We need a guard over a hand-turned lead screw on a wafer stage, 150 a year. Measure from the screw's axis and from one end of the 298 mm long drive.

A 20 mm thick block stands at each end. Both blocks have their front face 28.8 mm in front of the axis, their top 28.3 mm above it and their front underside 28.8 mm below it. The upper and lower edges of the front face are rounded to a radius of 1.5 mm. Each has two M3 threads in its front face, 22 mm above and below the axis and 10 mm from the drive's end.

A slide plate passes behind, its front edge 33 mm behind the axis and its underside 30 mm above it. The nut's bracket travels between the blocks. It reaches 24 mm in front of the axis and 22 mm above and below it, and its post rises to the slide from 33.5 mm behind the axis backwards. Nothing may touch either. The guard carries no load but a hand's touch, in a clean room.

The slide plate's underside lies 1.7 mm higher than the blocks' tops. Sheet of 1.2 mm stays 0.5 mm below it, but only if the top is folded square. The top is 63 mm deep and no screw holds it down: a fold 1° open, which is within a sheet shop's usual tolerance, lifts its rear edge 1.1 mm, and it can catch the plate's front edge. The drawing must therefore ask for 89° ± 1° between top and front. The top then presses on the blocks, and between them it dips by 2.2 mm at most, of the 6.3 mm that it has above the bracket. I choose 5052-H32, which folds well, laser-cut and bent twice; 150 a year needs no press tool.

The section is a channel lying on its side: a top, a front and a short underside, with bends of 1.2 mm inside radius. The two folds stiffen the 258 mm between the blocks. The top ends 33 mm behind the axis, 0.5 mm short of the moving post. The underside runs back only to 5 mm in front of the axis, and the rest stays open.

Inside, the front is 4.8 mm clear of the bracket. Four 3.4 mm holes match the blocks' threads. The sheet runs the full 298 mm, so it covers both blocks to their ends.

The part in CadQuery (millimetres):

```python
"""Lead screw guard. From the screw's axis x points to the front and y up; z runs along the screw from the drive's end."""

import cadquery as cq

BASE_X0 = -176
BASE_X1 = 122
BASE_L = BASE_X1 - BASE_X0
X_SCREW_Y = -33
BLOCK_T = 20
COVER_T = 1.2
X_COVER_BACK, X_COVER_FRONT, X_COVER_TOP, X_COVER_BOTTOM, X_COVER_LIP = X_SCREW_Y, 30, 29.5, -30, 5
COVER_SCREWS = (-22, 22)
CLEARANCE = {2: 2.2, 2.5: 2.9, 3: 3.4, 4: 4.5, 5: 5.5}

X_COVER_HOLES = [(y, z) for y in COVER_SCREWS for z in (BLOCK_T / 2, BASE_L - BLOCK_T / 2)]

t, front, top, bottom = COVER_T, X_COVER_FRONT, X_COVER_TOP, X_COVER_BOTTOM
cover = (
    cq.Workplane("XY")
    .polyline([(X_COVER_BACK, top), (front, top), (front, bottom), (X_COVER_LIP, bottom),
               (X_COVER_LIP, bottom + t), (front - t, bottom + t), (front - t, top - t), (X_COVER_BACK, top - t)])
    .close()
    .extrude(BASE_L)
)

# inner bends, then outer bends
cover = cover.edges("|Z and >>X[-2]").fillet(t)
cover = cover.edges("|Z and >X").fillet(2 * t)

# clearance holes for the cover screws
holes = (
    cq.Workplane("YZ", origin=(front, 0, 0))
    .pushPoints(X_COVER_HOLES)
    .circle(CLEARANCE[3] / 2)
    .extrude(-t)
)
cover = cover.cut(holes)

result = cover
```
